- Main member of a robot's forearm, between elbow housing and wrist housing.
- Datum: elbow axis; x along the forearm. The wrist axis is at x 740.
- The elbow housing can hold it from x 104 to 162, in a socket bored to suit, up to 50 mm across.
- The wrist housing has a 34.8 mm spigot from x 670 to 706, with a shoulder behind it.
- A 32 mm motor lies inside, from x 525 to the spigot.
- A 4 mm cable runs inside from the elbow to the motor; another leaves downward just behind the motor, through a grommet for a 14 mm hole.
- Load: 40 kg, 433 mm beyond the wrist axis, plus the hand's own 4 kg.
- Outdoors, with knocks. 10 a year.

Spigot and motor set the bore at 35 mm; the load sets the wall. Where the tube leaves the elbow, 392 N at 1.01 m plus the hand's weight gives about 430 N m. A stock tube of 45 × 5 mm in 6061 has a section modulus of 5670 mm³, so it sees 76 MPa. That leaves room for the rise of stress round the cable hole, where the moment is already a third lower.

It is sawn to 602 mm, from the bottom of the socket to the wrist's shoulder. The 5 mm wall also takes threads, so no fittings are welded on and the temper is kept. Three M5 screws hold it in the elbow. At the wrist, four countersunk M5 go through it into the spigot.

The 14 mm hole lies underneath at x 500, 25 mm behind the motor, so the cable can turn out there. Two shallow grooves ring the tube near the wrist.

The part in build123d (millimetres):

```python
"""Forearm tube; z runs along its middle from the elbow axis (the brief's x), and x points up."""

import math
from dataclasses import dataclass
from functools import cache
from build123d import *

ADD = Mode.ADD
CUT = Mode.SUBTRACT
X, Y, Z = Vector(1, 0, 0), Vector(0, 1, 0), Vector(0, 0, 1)
HERE = Location()
FLIP = Rot(180, 0, 0)


def sin(degrees):
    return math.sin(math.radians(degrees))


def cos(degrees):
    return math.cos(math.radians(degrees))


def tan(degrees):
    return math.tan(math.radians(degrees))


def frame(origin, z=Z, x=None):
    """A place with its z axis, and its x axis where that matters."""
    return Plane(origin, x_dir=x, z_dir=z).location


def grid(xs, ys):
    return [(x, y) for x in xs for y in ys]


def below(points, z):
    """Mouths of holes in a face that looks down."""
    return [Pos(x, y, z) * FLIP for x, y in points]


def around(r, z, angles):
    """Mouths of radial holes in a round piece."""
    return [frame((r * cos(a), r * sin(a), z), (cos(a), sin(a), 0), Z) for a in angles]


@dataclass(frozen=True, eq=False)
class Screws:
    """Like screws: the seats of their heads, the grip from there to the tapped piece, and how deep the heads are sunk."""

    kind: str
    m: int
    length: float
    grip: float
    at: list
    sink: float = 0


PITCH = {3: 0.5, 4: 0.7, 5: 0.8, 6: 1, 8: 1.25, 10: 1.5, 12: 1.75}
CLEARANCE = {3: 3.4, 4: 4.5, 5: 5.5, 6: 6.6, 8: 9, 10: 11, 12: 13}
COUNTERBORE = {3: 6.5, 4: 7.5, 5: 9.5, 6: 11, 8: 14, 10: 17.5}
SUNK = "ISO10642"
GROMMET_HOLE = 14
RING_SEAM = (1.5, 0.5)  # width and depth of the grooves round the tube
TURRET_X = 72
FOREARM_L = 740
LINK_W = 56
FOREARM_X = 133
ELBOW_Z = (2, 61)
TUBE_D, TUBE_BORE, TUBE_Z = 45, 35, FOREARM_X - TURRET_X - LINK_W / 2
SOCKET, TUBE_END, TUBE_SEAMS = (104, 162), FOREARM_L - 34, (590, 686)
TUBE = frame((0, 0, TUBE_Z), X, Y)
TUBE_GROMMET = around(TUBE_D / 2, 500, [180])[0]
SOCKET_SCREWS = Screws(SUNK, 5, 14, TUBE_Z - TUBE_D / 2 - ELBOW_Z[0], below(grid((116, 133, 150), (0,)), ELBOW_Z[0]))
SPIGOT_SCREWS = Screws(SUNK, 5, 10, 4.6, around(TUBE_D / 2 - 0.4, -43, (45, 135, 225, 315)), 0.4)


def turned(profile, mode=ADD, at=HERE):
    """Revolves points (diameter, z) about z; a third number chamfers that corner."""
    with BuildSketch(Plane.XZ, mode=Mode.PRIVATE) as section:
        with BuildLine():
            Polyline([(p[0] / 2, p[1]) for p in profile], close=True)
        make_face()
        for d, z, size in (p for p in profile if len(p) > 2):
            chamfer(section.vertices().sort_by_distance((d / 2, z, 0))[0], size)
    body = revolve(section.sketch, Axis.Z, mode=Mode.PRIVATE)
    add([place * body for place in (at if isinstance(at, list) else [at])], mode=mode)


def sleeve(bore, d, z0, z1, mode=ADD, at=HERE):
    turned([(bore, z0), (d, z0), (d, z1), (bore, z1)], mode, at)


def drill(mouths, d, depth):
    sleeve(0, d, -depth, 0, CUT, mouths)


def tap_drill(m, pitch=None):
    return round(m - (pitch or PITCH[m]) + 0.01, 1)


def clear(screws, at=HERE):
    """Clearance holes, with their countersinks or counterbores."""
    d, top, end = CLEARANCE[screws.m], screws.sink, -screws.grip - 0.6
    if screws.kind == SUNK:
        mouth = 2.24 * screws.m
        head = [(mouth + 2 * top, top), (d, (d - mouth) / 2)]
    else:
        head = [(COUNTERBORE[screws.m], top), (COUNTERBORE[screws.m], 0), (d, 0)] if top else [(d, 0)]
    turned([(0, top), *head, (d, end), (0, end)], CUT, [at * place for place in screws.at])


def tap(screws, through=None, at=HERE):
    """Tapped holes: blind, with the drill's run-on and point, or through a wall of the given thickness."""
    m, pitch, core, top = screws.m, PITCH[screws.m], tap_drill(screws.m), -screws.grip
    if through:
        floor = [(m, top - through), (0, top - through)]
    else:
        end = -screws.length - math.ceil(1.5 * pitch)
        floor = [(m, end), (core, end), (core, end - 2 * pitch), (0, end - 2 * pitch - core / 2 / tan(70))]
    turned([(0, top), (m, top), *floor], CUT, [at * place for place in screws.at])


def ring_seams(d, places):
    width, depth = RING_SEAM
    for z in places:
        sleeve(d - 2 * depth, d + 1, z - width / 2, z + width / 2, CUT)


@cache
def make_forearm_tube():
    with BuildPart() as tube:
        sleeve(TUBE_BORE, TUBE_D, SOCKET[0], TUBE_END)
        ring_seams(TUBE_D, TUBE_SEAMS)
        tap(SOCKET_SCREWS, 8, TUBE.inverse())
        clear(SPIGOT_SCREWS, Pos(0, 0, FOREARM_L))
        drill(TUBE_GROMMET, GROMMET_HOLE, 10)
    return tube.part


result = make_forearm_tube()
```
